The upper shell of a laboratory balance, 3,000 a year, covers its weighing cell and electronics, carries 1.5 kg of draft-shield glass and is wiped with water or 70% ethanol. Measured from the pan's centre and the bench, it meets a cast base at height 35 mm, whose 2 mm lips stand inside it along both sides, with M4 screws from below at (±92, −187) and (±78, 34); bears four posts at height 94 mm, with M3 screws at (±92, −84) and (±87.5, 102); guides 3 mm glass side doors at x = ±96.5 mm, which leave to the rear; and must clear the pan's 9 mm hub, round which hangs a drip skirt of 22 mm bore. At height 94 mm it also carries a steel floor plate, which a spring on the tip of the case screw at (78, 34) earths through the deck, and on that plate a spill dish with its rim at height 99 mm. A front face sloped at 21° holds a film keypad, its key board, a display with 176 × 54 mm screw spacing and a 12 mm bubble level, while a barrel jack (x = −45 mm), a nine-pin socket (x = 25 mm) and a 3 × 7 mm lock slot (x = 85 mm) open to the rear.

A sloping console, two door tracks and more than a dozen screw points have to come in one skin, and 3,000 a year pays for a mould. I mould it in ABS, which stands water and 70% ethanol. The main wall is 3 mm, and the case-screw bosses are hollow above their inserts, so that no thick mass leaves a sink mark.

The console's recesses and openings flare by 22°, one degree more than its slope, so they draw straight up or down without slides. The display's and key board's pilot holes stand square to the slope and cannot draw that way; they are drilled afterwards. The case screws go into M4 inserts, because the case may be opened more than once.

The door tracks are 3.8 mm wide for 3 mm glass and open at the rear. A collar 8.5 mm high keeps a spill on the deck out of the cell. Its 12 mm bore leaves 1.5 mm round the hub.

The model, in build123d:

```python
"""Housing. The origin lies at bench height, 46 mm in front of the pan's centre; +Y points to the rear."""

import functools
from math import cos, radians, sin, tan
from build123d import *

WALL, SEAM = 3, 35
HALF_NOSE, HALF_WAIST, HALF_TAIL = 107, 112, 110
FRONT_Y, BACK_Y, BACK_BOW = -178, 189, 7
NOSE_R, SLOPE = 27, 21
NOSE_Y = FRONT_Y + NOSE_R
CHEEK_STEP, CHEEK_INSET = 1, 2.5
SHOULDER, SADDLE, PLINTH, DECK, TRACK, SILL = 77, 89, 96, 94, 86, 88
CONSOLE_BACK, PLINTH_HALF, PLINTH_Y = -58, 105.5, (-54, 175)
SILL_Y = (-9, 99)
LIP = 2  # the base's lip inside the housing
CASE_SCREWS, CASE_Z = [(s * x, y) for x, y in ((92, -141), (78, 80)) for s in (-1, 1)], 50
LEVEL_Y = -159
LEVEL_Z = 48
WELL_D = 13.5
JACK_X, SERIAL_X, LOCK_X = -45, 25, 85  # rear ports
PORTS = [(JACK_X, 11, 12), (SERIAL_X, 33, 14), (LOCK_X, 7.1, 3)]  # x, width, height: 5.5 x 2.1 barrel jack, DE-9 socket, 3 x 7 lock slot
EARTH_AT = CASE_SCREWS[3]
CONSOLE = Plane((0, NOSE_Y - NOSE_R * sin(radians(SLOPE)), SEAM + NOSE_R * cos(radians(SLOPE))), (1, 0, 0), (0, -sin(radians(SLOPE)), cos(radians(SLOPE))))
FILM, WINDOW_T, EMBOSS = 0.254, 0.5, 0.7  # 10 mil overlay film
KEYPAD_V, KEYPAD_HALF = (5, 103), (100, 105)
SCREEN_V, SCREEN = 63, (142, 42)
KEY_V = 26
KEYS = [(-70.5, 14, 14, 6.9), (-42.5, 20, 12, 2), (-14, 20, 12, 2), (14.5, 20, 12, 2), (52, 37, 12, 2)]  # u, width, height, corner
KEY_GAP, KEY_RIM, KEY_SPAN = 0.1, 1.5, 22  # play under the film; the opening that it spans at each key
PCB = 1.6
SWITCH_H = 9.5
KEYBOARD_W = EMBOSS - FILM - KEY_GAP - SWITCH_H - PCB
KEYBOARD_SCREWS = [(u, 23) for u in (-58, 29, 75)]
DISPLAY_W, DISPLAY_SCREWS = -12.5, [(u, SCREEN_V + v) for u in (-88, 88) for v in (-27, 27)]  # the 176 x 54 holes of a 240 x 64 module
CONSOLE_BOSSES = [(u, v, w) for places, w in ((KEYBOARD_SCREWS, KEYBOARD_W + PCB), (DISPLAY_SCREWS, DISPLAY_W)) for u, v in places]
CONSOLE_DRAFT, PILOT_D, PILOT_DEPTH = SLOPE + 1, 2.4, 7  # recesses that draw straight up, pilot holes for 2.9 screws
POST_X = (82, 98)
POST_R = 8
FRONT_POST_Y, REAR_POST_Y = (-46, -31), (143, 158)
POST_PORTS = [(92, -38), (87.5, 148)]
DOOR_X = 96.5
DOOR_Y = (-31, 155)
TRACK_X = (DOOR_X - 2, DOOR_X + 1.8)
PAN_Y = 46
COLLAR_D, COLLAR_BORE, COLLAR_TOP = 16, 12, 102.5  # it stands 3.5 above the spill dish's rim
SIDES = (-1, 1)


def drawn(face, z0, z1, slant=1):
    """The face at z0, drawn up or down to z1; it narrows on the way by slant degrees of draft."""
    solid = Solid.extrude(face.faces()[0].translate((0, 0, z0)), (0, 0, z1 - z0))
    walls = [f for f in solid.faces() if abs(f.normal_at().Z) < 0.5]
    return solid.draft(walls, Plane((0, 0, z0), z_dir=(0, 0, z1 - z0)), slant) if slant else solid


def outline(corners):
    """A face from corners (u, v) or (u, v, radius)."""
    clockwise = sum(a[0] * b[1] - a[1] * b[0] for a, b in zip(corners, corners[1:] + corners[:1])) < 0
    face = Face(Wire.make_polygon([c[:2] for c in corners[::-1 if clockwise else 1]]))
    for u, v, r in (c for c in corners if len(c) == 3):
        face = face.fillet_2d(r, [face.vertices().sort_by_distance((u, v, 0))[0]])
    return face


def both_sides(corners):
    """The corners of the right half, and their mirror images."""
    return corners + [(-c[0], *c[1:]) for c in reversed(corners)]


def panel(x, y, r=0):
    return outline([(u, v, r) if r else (u, v) for u, v in ((x[0], y[0]), (x[1], y[0]), (x[1], y[1]), (x[0], y[1]))])


def block(x, y, z, slant=1, r=0):
    return drawn(panel(x, y, r), *z, slant)


def boss(x, y, d, z0, z1, slant=1):
    """A round boss or core pin, d across at z0, that narrows toward z1."""
    way = Plane((x, y, z0), z_dir=(0, 0, z1 - z0))
    return Solid.make_cone(d / 2, d / 2 - abs(z1 - z0) * tan(radians(slant)), abs(z1 - z0), way) if slant else Solid.make_cylinder(d / 2, abs(z1 - z0), way)


def across(face, half):
    """A side profile (y, z), drawn out along x to both sides."""
    return Solid.extrude(Plane.YZ.offset(-half) * face.faces()[0], (2 * half, 0, 0))


def bowed(half, y0, y1, bow, r, inset=0):
    """A rounded rectangle whose rear edge bulges."""
    x, y0, y1 = half - inset, y0 + inset, y1 - inset
    with BuildSketch() as sketch:
        with BuildLine():
            Polyline((-x, y1), (-x, y0), (x, y0), (x, y1))
            ThreePointArc((x, y1), (0, y1 + bow), (-x, y1))
        make_face()
        fillet(sketch.vertices(), max(r - inset, 1))
    return sketch.sketch


def plan(inset, back=None):
    """The enclosure at its seam, barrel-sided; with back, only the console."""
    nose, waist, tail = (HALF_NOSE - inset, FRONT_Y - 5), (HALF_WAIST - inset, 0), (HALF_TAIL - inset, BACK_Y - inset)
    with BuildSketch() as sketch:
        with BuildLine():
            for s in SIDES:
                ThreePointArc(*[(s * x, y) for x, y in (nose, waist, tail)])
            Line(nose, (-nose[0], nose[1]))
            ThreePointArc(tail, (0, tail[1] + BACK_BOW), (-tail[0], tail[1]))
        make_face()
        if back:
            add(panel((-120, 120), (back, BACK_Y + 20)), mode=Mode.SUBTRACT)
        fillet(sketch.vertices().sort_by(Axis.Y)[-2:], (17 if back else 8) - inset)
    return sketch.sketch


def on_console(v, w):
    return tuple(CONSOLE.from_local_coords((0, v, w)))[1:]


def softened(solid, r):
    """Rounds the edges between the solid's upright walls and its profile."""
    walls = [f for f in solid.faces() if f.geom_type != GeomType.PLANE and abs(f.normal_at().Z) < 0.06 and abs(f.normal_at().Z) > 0.005 and f.bounding_box().max.Y > NOSE_Y]
    edges = [e for f in walls for e in f.edges()]
    return solid.fillet(r, [e for e in edges if sum(e.is_same(o) for o in edges) == 1 and abs(e.center().Z - SEAM) > 0.01])


@functools.cache
def housing_form(t):
    """The housing as a solid, t inside its outer skin: skirt with cheeks, console, and the plinth under the shield."""
    r, c, far = NOSE_R - t, t + CHEEK_INSET, BACK_Y + 20
    with BuildSketch() as cheek:
        with BuildLine():
            RadiusArc((FRONT_Y + c, SEAM), on_console(0, -c), NOSE_R - c)
            FilletPolyline(on_console(0, -c), on_console(97 - t / 2, -c), (CONSOLE_BACK + 10 - t / 2, SHOULDER - t), (far, SHOULDER - t), radius=12)
            Polyline((far, SHOULDER - t), (far, SEAM), (FRONT_Y + c, SEAM))
        make_face()
    with BuildSketch() as wedge:
        with BuildLine():
            RadiusArc((FRONT_Y + t, SEAM), on_console(0, -t), r)
            Polyline(on_console(0, -t), on_console(130, -t), (0, SEAM), (FRONT_Y + t, SEAM))
        make_face()
    skirt = (drawn(plan(t), SEAM, 110, 0.8) & across(cheek.sketch, 120)).solid()
    console = (drawn(plan(t + CHEEK_STEP, CONSOLE_BACK - t), SEAM, 110, 0.8) & across(wedge.sketch, 120)).solid()
    plinth = drawn(bowed(PLINTH_HALF, *PLINTH_Y, 6, 12, t), SHOULDER - 8, PLINTH - t, 8)
    if not t:
        skirt, console = softened(skirt, 3), softened(console, 2)
        plinth = plinth.fillet(1.8, plinth.edges().group_by(Axis.Z)[-1])
    with BuildPart() as form:
        add([skirt, plinth])
        if not t:
            fillet(form.edges(Select.NEW), 2.5)
        add(console)
        add(block((t - 90, 90 - t), (CONSOLE_BACK - 8, PLINTH_Y[0] + 8), (SHOULDER - 8, SADDLE - t), 5))
        deck = [(POST_X[1] + 0.3 + t, FRONT_POST_Y[0] - 0.3 - t, POST_R + 0.3 + t), (POST_X[1] + 0.3 + t, REAR_POST_Y[1] + 0.3 + t)]
        add(drawn(outline(both_sides(deck)), DECK - t, PLINTH + 1, 0), mode=Mode.SUBTRACT)
        for s in SIDES:
            add(block((s * (TRACK_X[0] - t), s * (TRACK_X[1] + 3 * t)), (DOOR_Y[0] - 0.3 - t, far), (TRACK - t, PLINTH + 1), -0.6), mode=Mode.SUBTRACT)
    return form.part


def keypad_face(margin=0):
    (v0, v1), (u0, u1) = KEYPAD_V, KEYPAD_HALF
    with BuildSketch() as sketch:
        add(outline(both_sides([(u0 + margin, v0 - margin, 4 + margin), (u1 + margin, v1 + margin, 12 + margin)])))
        with Locations((0, 2)):
            Circle(12 - margin, mode=Mode.SUBTRACT)
        fillet(sketch.vertices().filter_by_position(Axis.X, -14, 14).filter_by_position(Axis.Y, 0, 8), 4 + margin)
    return sketch.face()


def screen_face(margin=0):
    return panel((-SCREEN[0] / 2 - margin, SCREEN[0] / 2 + margin), (SCREEN_V - SCREEN[1] / 2 - margin, SCREEN_V + SCREEN[1] / 2 + margin), 1.5)


def key_face(u, w, h, r, margin=0):
    return panel((u - w / 2 - margin, u + w / 2 + margin), (KEY_V - h / 2 - margin, KEY_V + h / 2 + margin), r + margin)


def level_well(t=0):
    return boss(0, LEVEL_Y, WELL_D + 2 * t, LEVEL_Z - t, LEVEL_Z + 22, -6)


def lip_room(play):
    """The lips that stand on the base's two sides, and what lies between them."""
    return drawn(plan(WALL / 2 + 0.1 - play) & panel((-120, 120), (NOSE_Y - play, BACK_Y - 20 + play)), SEAM, SEAM + LIP + play, 2)


def console_openings():
    faces = [(screen_face(), FILM + WINDOW_T), *[(key_face(u, w + 2 * KEY_RIM, KEY_SPAN, 1), FILM) for u, w, _, _ in KEYS]]
    return [CONSOLE * drawn(face, -recess, -WALL - 0.5, -CONSOLE_DRAFT) for face, recess in faces]


def console_boss(u, v, w):
    """A screw boss square to the console; its upper side is filled, so that it leaves the mould straight down."""
    ends = [(panel((u - r, u + r), (v - r, v + r + fill), r - 0.5), z) for r, fill, z in ((2.9, 0, w), (3.1, -w * tan(radians(CONSOLE_DRAFT)), 0))]
    return CONSOLE * Solid.make_loft([face.outer_wire().translate((0, 0, z)) for face, z in ends], ruled=True)


def boss_cores():
    """Hidden by the keypad, these core out the roots of the console's bosses."""
    return [boss(p.X, p.Y, 3.5, p.Z + 1, p.Z + w / 3, 3) for u, v, w in CONSOLE_BOSSES for p in [CONSOLE.from_local_coords((u, v + 4.5, 0))]]


def ports():
    """Notches in the housing's rear wall."""
    return [block((x - width / 2, x + width / 2), (BACK_Y - 6, BACK_Y + 12), (SEAM - 1, SEAM + height)) for x, width, height in PORTS]


def case_core(x, y):
    """The hollow of a case screw's boss; the earth spring's opens through the deck."""
    roof = DECK if (x, y) == EARTH_AT else DECK - WALL if y > 0 else CASE_Z + 14
    return boss(x, y, 4.8, CASE_Z, roof, 0.6)


drilled = True

with BuildPart() as room:
    add(housing_form(WALL))
    add([lip_room(0.3), *console_openings()])
    add(level_well(2), mode=Mode.SUBTRACT)
    add([boss(x, y, 9.5, CASE_Z, PLINTH, -0.6) for x, y in CASE_SCREWS], mode=Mode.SUBTRACT)
    add([console_boss(*place) for place in CONSOLE_BOSSES], mode=Mode.SUBTRACT)
with BuildPart() as housing:
    add(housing_form(0))
    add(room.part, mode=Mode.SUBTRACT)
    for s in SIDES:  # the track's outer lip dips along the doorway
        dip = outline([(SILL_Y[0], SILL, 3), (SILL_Y[1], SILL, 3), (SILL_Y[1] + 7, PLINTH + 2), (SILL_Y[0] - 7, PLINTH + 2)])
        add(across(dip, 6).moved(Location((s * (DOOR_X + 6), 0, 0))), mode=Mode.SUBTRACT)
    add(boss(0, PAN_Y, COLLAR_D, DECK, COLLAR_TOP, 0.6))
    add(boss(0, PAN_Y, COLLAR_BORE, DECK - WALL - 1, COLLAR_TOP + 1, -0.6), mode=Mode.SUBTRACT)
    add([boss(s * x, y, 3.4, DECK - WALL - 1, DECK + 1, 0) for x, y in POST_PORTS for s in SIDES], mode=Mode.SUBTRACT)
    add([level_well(), *boss_cores()], mode=Mode.SUBTRACT)
    add([CONSOLE * drawn(keypad_face(0.3), -FILM, 0.5, -CONSOLE_DRAFT), CONSOLE * drawn(screen_face(4.3), -FILM - WINDOW_T, 0, -CONSOLE_DRAFT)], mode=Mode.SUBTRACT)
    add(ports(), mode=Mode.SUBTRACT)
    if drilled:
        add([CONSOLE * boss(u, v, PILOT_D, w, w + PILOT_DEPTH, 0) for u, v, w in CONSOLE_BOSSES], mode=Mode.SUBTRACT)
    for x, y in CASE_SCREWS:  # M4 heat-set inserts
        add([boss(x, y, 5, CASE_Z, CASE_Z + 7, 0), case_core(x, y)], mode=Mode.SUBTRACT)

result = housing.part
```
